This frame carries every piece of a pluggable fibre transceiver, shields it and spreads 0.66 W; we need 500,000 a year. In mm from front, midline and the sleeve's outer underside (x, y, z), it has two LC ports, 4.69 square, at y ±3.125, z 3.6, catches at x 3.15; a cage stop at x 8; a sleeve of 0.15 sheet behind it, 13.2 x 8.2 inside, with side tabs at x 24.8; a 0.8 handle wire turning at x 2.6, z 0, its ends at y ±0.6; and a latch rocker with a 4.4 arm and 1.2 pins at x 5.95, z -0.2, which tilts 16° and takes 90 N rearward. It also holds the latch spring's ears (0.9 holes at x 12, y ±5.25, z 0.4), two optics with 3.2 necks from x 14.35, a 1.27 clamp plate under them, a 1.0 board (top z 3.25, 12.8 wide, x 21.5 to 43.15, then 9.2; a 1.3 wide notch in each edge at x 28, in to y ±5.25) with an M1.6 screw at x 41, and a 34.4 x 9.6 label.

The frame must conduct, shield and hold small bearings, half a million times a year. Hot-chamber zinc die casting does all of that, then tumbling and nickel. A front slide forms the ports with 0.5° of draft, and one slide works on each side. Only the screw hole is drilled and tapped.

The rear is a tray open below, with walls from 0.67 mm. Steps in the walls and a 3.4 mm boss set the board's height, and four keys with 0.05 mm of play place it.

The 90 N goes into two ribs close beside the rocker's arm. Each backs about 2.65 x 1.0 mm of pin, so 45 N presses with 17 MPa and the pins hardly bend. Hooks farther out only locate them.

Wire and pins enter open bearings, which the casting die can form. Lips staked up at assembly then close them. A 0.7 mm tooth between the wire's ends keeps the handle centred. Studs are staked over the spring's ears and the clamp plate.

The model, in CadQuery:

```python
"""Body."""

from math import cos, radians, sin, tan
import cadquery as cq

WIDTH, HEIGHT, STOP_X = 13.5, 8.5, 8.0
LENGTH = STOP_X + 47.5
POST_X = LENGTH - 45
CARD_W = 9.2
CARD_T = 1.0
CARD_Z = 2.25
CARD_TOP = CARD_Z + CARD_T
PORT = 4.69
PORT_PITCH = 6.25
AXIS_Z = 3.6
CATCH_X, CATCH_GAP, CATCH_Z, RAIL_GAP = 3.15, 2.6, 8.35, 3.6
PORT_Y = (PORT_PITCH / 2, -PORT_PITCH / 2)  # transmit, receive
T = 0.15
BEND_R = 0.2
FINGER_W = 1.5
TOP_PITCH = 2.1
TOP_FINGER_Y = [(n + 0.5) * TOP_PITCH for n in range(3)]
ARCH_Y = 2.65
ARCH_W = 1.9
VEE_END = 22.6
TAB_X = 24.8
TAB_W = 1.2
TAB_ROOT = 5.9
BOTTOM_END = 43.85
PIVOT_X, PIVOT_Z, PIN_D, PIN_Y = 5.95, -0.2, 1.2, 6.3
PLAY, END_PLAY, PIN_PLAY, WIRE_PLAY = 0.05, 0.1, 0.15, 0.1  # in the ribs' open cradles, behind the pins, in the hooks, and at the wire
WIRE_D = 0.8
BAIL_X = 2.6
TILT_STOP = 16
ARM_W = 4.4
SPINE_TOP = 2.0
GROOVE_X = 1.25
SPRING_T = 0.15
EAR_X = 10.9
EAR_Z = 0.4
STUD_X = 12.0
STUD_Y = 5.25
STUD_D = 0.8
STUD_HEAD, STUD_TIP = (1.3, 0.2), (STUD_D, 0.55)  # across and high, staked and as cast
NOSE_W, NOSE_L, NOSE_Z, NOSE_TOP, CREST_Z, COLLAR_END = 13.7, 7.0, 0.4, 8.65, 9.0, 9.2
COVE_X, COVE_Z, COVE_R, CHIN_X, CHIN_Z, WINDOW_END = 1.65, 6.75, 1.6, 0.55, 2.6, 5.8
MOUTH_L, LEAD_IN, ARROW_X, ARROW_R, ARROW_DEEP = 2.5, 0.15, 7.2, 1.0, 0.15
MOUTH_W = PORT_PITCH - 0.65  # leaves a web between the mouths that zinc fills
NECK_Z = T + 0.03  # the cover slides over the neck
NECK_W, NECK_TOP = WIDTH - 2 * NECK_Z, HEIGHT - NECK_Z
LABEL_X = 21.0
LABEL_W = 9.6
LABEL_Z = NECK_TOP - 0.15
CHANNEL_Y, CHANNEL_W, CHANNEL_Z = LABEL_W / 2 + 0.05, 0.65, 7.85  # for the cover's lips
BAY_TOP, LEVER_END, BAY_END_TOP, BAY_DRAFT, DRAFT, BOSS_DRAFT, ROOT_R = 7.6, 11.0, 7.3, 0.5, 1, 1.5, 0.4
DISH_X, DISH_L, DISH_DEEP = 12.5, 1.8, 0.4  # under the tips of the arches
SADDLE_X, SADDLE_T = 14.35, 1.15
TRAY_W, TRAY_TOP, TRAY_R, WALL_END, REAR_Z, REAR_WALL = 11.8, 7.2, 0.6, 17.0, 5.6, 1.0
ARM_WELL_X, ARM_WELL_Y, BARREL_WELL_X, BARREL_WELL_Y, FLANGE_WELL_X = 5.1, ARM_W / 2 + 0.2, 8.8, 4.7, 13.35
ARM_WELL_TOP = PIVOT_Z + (POST_X - PIVOT_X) * sin(radians(TILT_STOP)) + (SPINE_TOP - PIVOT_Z) * cos(radians(TILT_STOP))  # stops the rocker
RIB_Z, RIB_END, RIB_ROOT, TOOTH_W, TOOTH_Z, TOOTH_END = -0.6, 7.05, 7.7, 0.7, -0.85, 2.7
PILLAR_X, PILLAR_END, PILLAR_Y, KEY_D, KEY_PLAY = 43.3, 44.7, 5.2, 1.2, 0.05
FRONT_KEY, REAR_KEY = (28.0, TRAY_W / 2), (44.0, CARD_W / 2 + KEY_PLAY + KEY_D / 2)  # in a notch of the board; beside its tongue
SCREW_X = 41.0
SCREW_D = 1.6
BOSS_D = 3.4
TAP_DRILL = 1.25
TAP_DEEP = 3.55
DRILL_DEEP = 4.1
LUG_Y, LUG_Z, JOURNAL, HOOK_X, HOOK_Y, HOOK_Z, STOP_Z = 3.1, -1.0, (WIRE_D + PLAY) / 2, 5.75, 5.05, -1.55, -0.55
JOURNAL_END, LUG_HEEL, LUG_END = BAIL_X - JOURNAL + WIRE_D + WIRE_PLAY, 3.85, 4.5
LUGS = [  # on each side: from y, to y, side outline
    (LUG_Y, 5.1, [(CHIN_X, NOSE_Z), (0.85, LUG_Z), (BAIL_X - JOURNAL, LUG_Z, 0.3), (BAIL_X - JOURNAL, NOSE_Z)]),  # before the bail
    (LUG_Y, 6.7, [(JOURNAL_END, NOSE_Z), (JOURNAL_END, LUG_Z), (LUG_HEEL, LUG_Z), (LUG_END, -0.1), (LUG_END, NOSE_Z)]),  # behind it, and its stop
    (HOOK_Y, NOSE_W / 2, [(HOOK_X, NOSE_Z), (HOOK_X, HOOK_Z), (STOP_X - STOP_Z + HOOK_Z, HOOK_Z), (STOP_X, STOP_Z), (STOP_X, NOSE_Z)]),  # hook for the rocker's pin, and cage stop
    (ARM_WELL_Y, HOOK_Y, [(PIVOT_X, NOSE_Z), (PIVOT_X, RIB_Z), (RIB_END, RIB_Z), (RIB_ROOT, NOSE_Z)]),  # rib that takes the pull on the post
    (PILLAR_Y, NECK_W / 2 - 0.2, [(PILLAR_X, NECK_Z), (BOTTOM_END, NECK_Z), (PILLAR_END, NECK_Z + PILLAR_END - BOTTOM_END),
                                  (PILLAR_END, TRAY_TOP), (PILLAR_X, TRAY_TOP)]),  # pillar behind the board's shoulder
]
PUNCH_X, PUNCH_Z, KEEPER_X, CHISEL_X = JOURNAL_END + 0.22, -0.6, BAIL_X + 0.1, 5.2
KEEPERS = [  # stakes that close the bearings: from y, to y, side outlines of the tool's mark and of the lip that it pushes up
    (4.6, 5.6, [(JOURNAL_END, LUG_Z), (PUNCH_X, LUG_Z), (PUNCH_X, PUNCH_Z), (JOURNAL_END, PUNCH_Z)],
     [(KEEPER_X, PUNCH_Z), (JOURNAL_END, PUNCH_Z), (JOURNAL_END, -0.27), (KEEPER_X, -0.45)]),  # the rear lug's edge, under the wire
    (5.5, PIN_Y, [(CHISEL_X - 0.3, NOSE_Z), (CHISEL_X, NOSE_Z), (CHISEL_X, NOSE_Z + 0.45)],
     [(CHISEL_X, NOSE_Z), (PIVOT_X - PIN_D / 2, 0), (CHISEL_X + 0.35, NOSE_Z)]),  # the foot of the side wall, before the pin
]
NECK_D = 3.2
NECK_L = 1.3
HEADER_X = 19.0
HEADER_D = 5.4
HEADER_T = 0.4
SEAT_D, RETAINER_T, PRESS = NECK_D - 0.03, NECK_L - 0.03, 0.02  # the seats pinch the plastic necks; the retainer is tight in the walls
STEP_STUD = (SADDLE_X - STUD_D / 2 - 0.02, 5.88)


def block(x0, x1, y0, y1, z0, z1):
    """A box between its limits."""
    return cq.Workplane(origin=(x0, y0, z0)).box(x1 - x0, y1 - y0, z1 - z0, centered=False)


def slab(outline, y0, y1):
    """A side outline with corners (x, z) or (x, z, radius), extruded from y0 to y1."""
    sketch = cq.Sketch().polygon([c[:2] for c in outline + outline[:1]])
    for x, z, r in (c for c in outline if len(c) == 3):
        sketch = sketch.vertices(cq.NearestToPointSelector((x, z, 0))).fillet(r).reset()
    return cq.Workplane("XZ", origin=(0, y1, 0)).placeSketch(sketch).extrude(y1 - y0)


def well(x0, x1, half, z0, z1):
    """A drafted pocket, open at the bottom."""
    return cq.Workplane(origin=((x0 + x1) / 2, 0, z0)).rect(x1 - x0, 2 * half).extrude(z1 - z0, taper=DRAFT)


def passage(width, z0, z1, deep, r=0):
    """A drafted pocket, open to the front."""
    sketch = cq.Sketch().rect(width, z1 - z0)
    if r:
        sketch = sketch.vertices().fillet(r).reset()
    return cq.Workplane("YZ", origin=(0, 0, (z0 + z1) / 2)).placeSketch(sketch).extrude(deep, taper=BAY_DRAFT)


def mirrored(half):
    """A whole outline from its half at +y."""
    return [(x, -y) for x, y in half] + half[::-1]


def bays():
    """The room for two LC plugs, with the channel for their levers and the reliefs at the mouth."""
    half = PORT / 2 + SADDLE_X / 2 * tan(radians(BAY_DRAFT))  # the port has its size halfway in
    ramps = (  # behind the reliefs
        cq.Workplane(origin=(0, 0, AXIS_Z - PORT / 2))
        .polyline(mirrored([(MOUTH_L - 0.1, MOUTH_W / 2 - 0.05), (MOUTH_L + 0.6, PORT / 2 - 0.3)])).close()
        .extrude(CHIN_Z - AXIS_Z + PORT / 2 - 0.05)
    )
    lead_in = (  # at the walls
        cq.Workplane(origin=(0, 0, CHIN_Z))
        .polyline(mirrored([(0, half + LEAD_IN), (2 * LEAD_IN, half - LEAD_IN)])).close()
        .extrude(AXIS_Z + half - CHIN_Z - 0.3)
    )
    room = (
        passage(2 * half, AXIS_Z - half, AXIS_Z + half, SADDLE_X, 0.3)
        .union(passage(RAIL_GAP, AXIS_Z, BAY_END_TOP, SADDLE_X, 0.3))
        .union(passage(2 * half, COVE_Z, BAY_TOP, LEVER_END))
        .union(passage(2 * half, COVE_Z, CATCH_Z, WINDOW_END))
        .union(passage(MOUTH_W, AXIS_Z - half, CHIN_Z, MOUTH_L))
        .union(ramps)
        .union(lead_in)
    )
    return [room.translate((0, y, 0)) for y in PORT_Y]


def pin_seat():
    """The seat of the rocker's pin at +y, open to the front: a close cradle in the rib, and more room in the hook."""
    seat = cq.Workplane()
    for y, under, behind in ((ARM_WELL_Y, PLAY, END_PLAY), (HOOK_Y, PIN_PLAY, PIN_PLAY + PLAY)):
        r = (PIN_D + under) / 2
        x = PIVOT_X + PIN_D / 2 + behind - r
        part = (
            cq.Workplane("XZ", origin=(0, NOSE_W / 2, 0))
            .moveTo(x - r, NOSE_Z - 2 * r)
            .lineTo(x, NOSE_Z - 2 * r)
            .threePointArc((x + r, NOSE_Z - r), (x, NOSE_Z))
            .lineTo(x - r, NOSE_Z)
            .close()
            .extrude(NOSE_W / 2 - y)
        )
        seat = seat.union(part) if seat.objects else part
    return seat


def pair(x, y):
    """A place and its mirror image."""
    return [(x, y), (x, -y)]


tapped = True
staked = True

# neck and tray, which the cover wraps; the walls step up for the board and the host's connector
body = (
    block(STOP_X, LENGTH, -NECK_W / 2, NECK_W / 2, NECK_Z, NECK_TOP)
    .edges("|X").fillet(BEND_R)
    .faces(">X").edges().chamfer(LEAD_IN)
)
body = body.cut(slab([(WALL_END, 0), (LENGTH, 0), (LENGTH, REAR_Z), (PILLAR_END + 0.2, REAR_Z), (PILLAR_END, CARD_TOP), (HEADER_X, CARD_TOP)],
                     -WIDTH, WIDTH))
body = body.cut(block(TAB_X - TAB_W / 2 - 0.2, TAB_X + TAB_W / 2 + 0.05, -WIDTH, WIDTH, 0, TAB_ROOT + 0.1))  # notch for the cover's tab
body = body.cut(block(HEADER_X - 0.5, HEADER_X + HEADER_T + 0.5, -WIDTH, WIDTH, 0, AXIS_Z + HEADER_D / 4))  # keeps the optics' metal headers off the walls
tray = (
    cq.Workplane(origin=((SADDLE_X + SADDLE_T + LENGTH - REAR_WALL) / 2, 0, NECK_Z))
    .placeSketch(cq.Sketch().rect(LENGTH - REAR_WALL - SADDLE_X - SADDLE_T, TRAY_W).vertices().fillet(TRAY_R).reset())
    .extrude(TRAY_TOP - NECK_Z, taper=DRAFT)
    .faces(">Z").edges().fillet(ROOT_R)
)
body = body.cut(tray)

# nose, collar, lugs and hooks
body = body.union(slab([(CHIN_X, NOSE_Z), (NOSE_L, NOSE_Z), (NOSE_L, NOSE_TOP), (CATCH_X, NOSE_TOP), (CATCH_X, CREST_Z), (COVE_X, CREST_Z),
                        (COVE_X, COVE_Z, COVE_R), (0, COVE_Z), (0, CHIN_Z)], -NOSE_W / 2, NOSE_W / 2))
body = body.union(block(NOSE_L, COLLAR_END, -NECK_W / 2, NECK_W / 2, NOSE_Z, NOSE_TOP))
for y0, y1, outline in LUGS:
    body = body.union(slab(outline, y0, y1).mirror("XZ", union=True))
body = (
    body.edges("|Y")
    .filter(lambda e: abs(e.Center().x - JOURNAL_END) + abs(e.Center().z - NOSE_Z) < 0.01)
    .fillet(WIRE_D / 2)
)
seat = pin_seat()
body = body.cut(seat).cut(seat.mirror("XZ"))
if staked:
    for y0, y1, mark, lip in KEEPERS:
        body = body.union(slab(lip, y0, y1).mirror("XZ", union=True))
        body = body.cut(slab(mark, y0, y1).mirror("XZ", union=True))

# the tooth between the bail's ends centres it through its whole swing
body = body.union(slab([(GROOVE_X + 0.2, NOSE_Z), (GROOVE_X + 0.3, TOOTH_Z), (TOOTH_END, TOOTH_Z), (TOOTH_END + 0.1, NOSE_Z)],
                       -TOOTH_W / 2, TOOTH_W / 2))

# LC bays; the windows on top leave the catches
for bay in bays():
    body = body.cut(bay)
for y in PORT_Y:
    body = body.cut(block(CATCH_X, WINDOW_END, y - PORT / 2, y + PORT / 2, BAY_TOP, CREST_Z))
    body = body.cut(block(0, CATCH_X, y - CATCH_GAP / 2, y + CATCH_GAP / 2, BAY_TOP, CREST_Z))

# from below: wells for the rocker's arm, the barrels and their flanges; the retainer's notch, the saddle's seats
floor = AXIS_Z - PORT / 2 + 0.5
for x, half, top in ((ARM_WELL_X, ARM_WELL_Y, ARM_WELL_TOP), (BARREL_WELL_X, BARREL_WELL_Y, floor), (FLANGE_WELL_X, (PORT_PITCH + PORT) / 2, floor)):
    body = body.cut(well(x, SADDLE_X + SADDLE_T, half, 0, top))
body = body.cut(block(SADDLE_X, SADDLE_X + RETAINER_T - PRESS, -WIDTH, WIDTH, 0, AXIS_Z))
body = body.cut(
    cq.Workplane("YZ", origin=(SADDLE_X, 0, 0))
    .pushPoints([(y, AXIS_Z) for y in PORT_Y])
    .circle(SEAT_D / 2)
    .extrude(RETAINER_T - PRESS)
)
body = body.cut(well(SADDLE_X + SADDLE_T, WALL_END, TRAY_W / 2, NECK_Z, AXIS_Z))  # the tray's walls end square on the notch

# room over the latch spring's legs, the seat for its ears, and the studs that are staked over ears and retainer
for x0, x1, half, gap in ((RIB_ROOT, EAR_X, HOOK_Y, 0.1), (BARREL_WELL_X, EAR_X, WIDTH, 0.1), (EAR_X, SADDLE_X, WIDTH, 0)):
    body = body.cut(block(x0, x1, -half, half, 0, EAR_Z + SPRING_T + gap))
for d, high in ((STUD_D, -SPRING_T), STUD_HEAD if staked else STUD_TIP):
    body = body.union(
        cq.Workplane(origin=(0, 0, EAR_Z))
        .pushPoints(pair(STUD_X, STUD_Y) + pair(*STEP_STUD))
        .circle(d / 2)
        .extrude(-high)
    )

# room into which the cage presses the cover's top fingers and arches
finger_room = TOP_FINGER_Y[-1] + FINGER_W / 2 + 0.1
body = body.cut(slab([(STOP_X, NOSE_TOP), (COLLAR_END, NECK_TOP), (COLLAR_END, NOSE_TOP)], -finger_room, finger_room))
for x, y in pair(DISH_X, ARCH_Y):
    body = body.cut(
        cq.Workplane(origin=(x, y, NECK_TOP - DISH_DEEP))
        .box(DISH_L, ARCH_W + 0.4, DISH_DEEP, centered=(True, True, False))
        .edges("|Z").fillet(0.3)
    )

# label recess, channels for the cover's lips; arrows for light out and light in
body = body.cut(block(LABEL_X - 0.2, LENGTH, -LABEL_W / 2 - 0.2, LABEL_W / 2 + 0.2, LABEL_Z, NECK_TOP))
channel = block(VEE_END - 1, LENGTH, CHANNEL_Y, CHANNEL_Y + CHANNEL_W, CHANNEL_Z, NECK_TOP)
body = body.cut(channel).cut(channel.mirror("XZ"))
arrow = cq.Workplane(origin=(ARROW_X - ARROW_R / 4, PORT_Y[1], NOSE_TOP)).polygon(3, 2 * ARROW_R).extrude(-ARROW_DEEP)
body = body.cut(arrow).cut(arrow.rotate((ARROW_X, 0, 0), (ARROW_X, 0, 1), 180))

# keys that locate the board, pointed to lead it in, and the boss for its M1.6 screw, close to the card edge
key = (
    cq.Workplane("XZ")
    .polyline([(0, CARD_Z - KEY_D / 3), (KEY_D / 3, CARD_Z - KEY_D / 3), (KEY_D / 2, CARD_Z), (KEY_D / 2 + 0.05, TRAY_TOP), (0, TRAY_TOP)])
    .close()
    .revolve(360, (0, 0, 0), (0, 1, 0))
)
for x, y in pair(*FRONT_KEY) + pair(*REAR_KEY):
    body = body.union(key.translate((x, y, 0)))
body = body.union(cq.Workplane(origin=(SCREW_X, 0, CARD_TOP)).circle(BOSS_D / 2).extrude(TRAY_TOP - CARD_TOP, taper=-BOSS_DRAFT))
body = body.edges(cq.NearestToPointSelector((SCREW_X, 0, TRAY_TOP))).fillet(ROOT_R)
if tapped:
    for d, deep in ((SCREW_D, TAP_DEEP), (TAP_DRILL, DRILL_DEEP)):
        body = body.cut(cq.Workplane(origin=(SCREW_X, 0, CARD_TOP)).circle(d / 2).extrude(deep))

result = body
```
